A servo reads its output angle from a disc magnet, 3 mm across and 1 mm thick, on the shaft's inner end. We need the piece that holds it there.

The shaft's end is 1.995 mm across, with a flat 0.6 mm from the axis. The flat is 1.3 mm long and ends at a small shoulder, which is the datum. The magnet's far face belongs 2.4 mm from that shoulder; the sensing board is at 3.75 mm, with its chip between. A bearing starts 0.15 mm on the other side of the shoulder. The piece turns in a 5.1 mm hole in the case.

It must keep the magnet's angle to the flat through damp and warmth, yet come off when the gears are changed. It mustn't disturb the field. The only load is the magnet's own inertia. 3,000 a year.

Plain PA6 is non-magnetic and gives a little, so it can grip the shaft without scoring it. At this size it moulds in one simple tool that parts at the cup's rim.

The bore is D-shaped and 0.05 mm tighter than the shaft, with its flat at 0.575 mm from the axis. The flat fixes the angle and the shaft's shoulder fixes the depth. Nylon swells and relaxes, so the push fit is backed by soft silicone, which still lets the piece be pulled off.

The neck is 1.4 mm long. The shaft's flat takes 1.3 mm of it, so the magnet seats on the cup's floor and not on the shaft. The cup is 3.05 mm across, for a thin glue line, and 0.8 mm deep: the magnet stands 0.2 mm proud and is the nearest thing to the chip. An outside diameter of 4.7 mm clears the case by 0.2 mm all round. Both mouths have 0.15 mm lead-ins.

The part in FreeCAD (millimetres):

```python
"""Magnet carrier. It is pushed and bonded onto the shaft's flat; the soft bond lets it pull off again, so the gears can be changed and the zero is kept.
z = 0 is the cup's rim, and z runs towards the bearing; the shaft's shoulder, the datum, is at z = 2.2."""

import FreeCAD as App
import Part
from FreeCAD import Vector

PIN_LEAD = 0.15
REAR_BEARING = (2, 6, 2.3)
REAR_JOURNAL_D = REAR_BEARING[0] - 0.005
KEY_FLAT = 0.6
MAGNET_D = 3
CARRIER_D = 4.7
CARRIER_CUP = 0.8
CARRIER_NECK = 1.4
CARRIER_PRESS = 0.05
GLUE_GAP = 0.05


def pin_hole(d, deep, lead):
    """A round blind hole with its lead-in, from z = 0 up."""
    return Part.makeCylinder(d / 2, deep).fuse(Part.makeCone(d / 2 + lead, d / 2, lead))


high, r = CARRIER_CUP + CARRIER_NECK, (REAR_JOURNAL_D - CARRIER_PRESS) / 2
carrier = Part.makeCylinder(CARRIER_D / 2, high)
flat = Part.makeBox(2 * r, 2 * r, high, Vector(KEY_FLAT - CARRIER_PRESS / 2, -r, 0))
bore = Part.makeCylinder(r, high).cut(flat)
carrier = carrier.cut(bore)
bore_edges = [e for e in carrier.Edges if e.BoundBox.ZMin > high - 0.001 and e.BoundBox.XMax < r]
carrier = carrier.makeChamfer(PIN_LEAD, bore_edges)
carrier = carrier.cut(pin_hole(MAGNET_D + GLUE_GAP, CARRIER_CUP, PIN_LEAD)).removeSplitter()

result = carrier
Part.show(result)
```
